A robot's drum has no shaft. It hangs by an inner flange on three rollers, and this flange is the part. Radii are from the drum's axis.

- Outside, it joins a 2 mm stainless shell of 518 inside radius.
- Inside, a rail with an outer radius of 450 meets its edge.
- The carrying rollers run on its underside between radius 457 and 487. Hold-down rollers stand over the same path, 6.5 above that underside, and need 1.5 of air.
- Up to 860 N can rest on one roller, at radius 472.
- Chaff and wash water fall on it from above and must get away, without spoiling the rollers' path.

100 drums a year. A joint in the running face is allowed if it is ground flush.

A whole ring cut from sheet would waste its middle, so I make it as 120 degree segments that nest, three to a drum: 300 a year, laser-cut from stainless 304. They need no bending.

The hold-down rollers settle the thickness: 6.5 − 1.5 = 5 mm. Each segment reaches from radius 450 to 518.

Dirt leaves through six notches in the outer edge of each segment, 110 long and 24 deep. They stop at radius 494, which is 7 mm outside the rollers' path. Between two notches 71 mm of edge is left to weld to the shell. If a single one of these lands took the whole 860 N, 46 mm inward, the stress would be 860 × 46 / (71 × 5² / 6) = 134 MPa, still below yield. The neighbouring lands and the rail share it in practice.

The part in CadQuery (millimetres):

```python
"""Track ring. A third of the flat ring that runs on the carrying rollers. Chaff and wash water drop to the floor through the notches beside their path."""

import cadquery as cq

DRUM_D = 1040
DRUM_T = 2
DRUM_IN = DRUM_D / 2 - DRUM_T
TRACK_R = 445
TRACK_T = 5
DRAIN_L, DRAIN_W, DRAINS = 110, 24, 6  # in each third of the track


def rolled(r, t, h, arc=360):
    """A ring or part of one: inside radius r, t wide along the radius and h high, from +x round toward +y."""
    return (
        cq.Workplane("XZ")
        .moveTo(r, 0)
        .rect(t, h, centered=False)
        .revolve(arc, (0, 0, 0), (0, 1, 0))
    )


drains = (
    cq.Workplane("XY")
    .polarArray(DRUM_IN, 60 / DRAINS, 120 / DRAINS, DRAINS, fill=False)
    .slot2D(DRAIN_L, 2 * DRAIN_W, 90)
    .extrude(TRACK_T)
)

third = rolled(TRACK_R + TRACK_T, DRUM_IN - TRACK_R - TRACK_T, TRACK_T, 120).cut(drains)

result = third
```
